The hose of a pool cleaner must turn freely, or it winds up. This adapter is the turning half of the swivel, and carries the hose.

Datum: end face of the fixed collar; heights run toward the hose.

- Collar bore: 45.1 mm at its mouth, 44.9 mm at its floor, 13 mm deep.
- Two thrust washers, 45.2/50.8 mm and 1.2 mm thick, lie one on the collar and one under a nut lip at 5.6 mm. The lip's bore is 45.2 mm and its top is at 8.2 mm.
- A loose wheel runs on the adapter: hub 25.9 mm long, bore 41.2 mm at its lower end and 40.7 mm at the hose end, lower end at 16.5 mm.
- Soft hose cuff: bore 37.4 mm tapering to 36.7 mm, 32 mm deep, starting at 43 mm.
- Flow 5 to 6 m³/h; suction 0.3 bar; pull 80 N.
- Sandy, chlorinated water.
- Annual quantity: 30,000.

Everything here turns in sandy water, so the fits are loose and the material is polypropylene, which stands chlorine and runs well on plastic washers.

A pilot reaches 12 mm into the collar with 0.25 mm of play a side. A flange 50.4 mm across and 2.6 mm thick runs between the washers. They leave 3.2 mm, so it has 0.6 mm of end play. The 80 N pull puts about 0.2 MPa on the washer.

Above the nut a shoulder at 16.5 mm carries the wheel, whose journal is 40.4 mm across and leaves 0.4 mm a side. The hose cuff closes the journal's other end.

The spigot tapers from 38.2 mm to 37.5 mm, so it stretches the cuff all along. A 0.6 mm barb near its end resists the pull. The bore is 33.2 mm.

The mould parts at the flange, which keeps the seam off the bearing faces. The barb is an undercut of 0.6 mm a side to that draw, so two slides form the spigot from 43 mm up. Their seams lie under the soft cuff.

CAD program (CadQuery, mm):

```python
"""Hose adapter. Its pilot runs in the collar, and its flange between the two thrust washers, which it centres.

Z runs toward the hose. The datum, the collar's end face, lies at z = 420 (SWIVEL_AT), not at 0.
"""

import cadquery as cq

WALL = 2.5
NUT_LIP_R = 22.6
SWIVEL_AT = 420
PILOT_L = 12
WASHER_T = 1.2
SWIVEL_FLANGE_R = 25.2
SWIVEL_FLANGE_T = 2.6
BAND_R, HUB_AT, JOURNAL_R = NUT_LIP_R - 0.3, 436.5, 20.2
CUFF_AT, SPIGOT_R, SPIGOT_L = 463, 19.1, 32  # the tapered spigot takes a 38 mm (1 1/2 inch) pool hose cuff
SPIGOT_TAPER, SPIGOT_BARB, SPIGOT_BARB_L = 0.35, 0.6, 8

start, pilot = SWIVEL_AT + WASHER_T, SWIVEL_AT - PILOT_L
end, bore = CUFF_AT + SPIGOT_L, SPIGOT_R - WALL
crest, tip = end - SPIGOT_BARB_L, SPIGOT_R - SPIGOT_TAPER
adapter = (
    cq.Workplane("XZ")
    .polyline([
        (BAND_R - 2.2, pilot), (BAND_R - 0.8, pilot), (BAND_R - 0.12, pilot + 1), (BAND_R, start),
        (SWIVEL_FLANGE_R, start), (SWIVEL_FLANGE_R, start + SWIVEL_FLANGE_T), (BAND_R, start + SWIVEL_FLANGE_T), (BAND_R - 0.12, HUB_AT),
        (JOURNAL_R, HUB_AT), (JOURNAL_R - 0.25, CUFF_AT - 0.2), (SPIGOT_R, CUFF_AT), (tip, crest - 0.5), (tip + SPIGOT_BARB, crest), (tip - 0.2, end - 1),
        (SPIGOT_R - 1, end), (bore, end), (bore + 0.7, HUB_AT - 2), (BAND_R - 2.7, HUB_AT - 5),
    ])
    .close()
    .revolve(360, (0, 0, 0), (0, 1, 0))
)

result = adapter
```
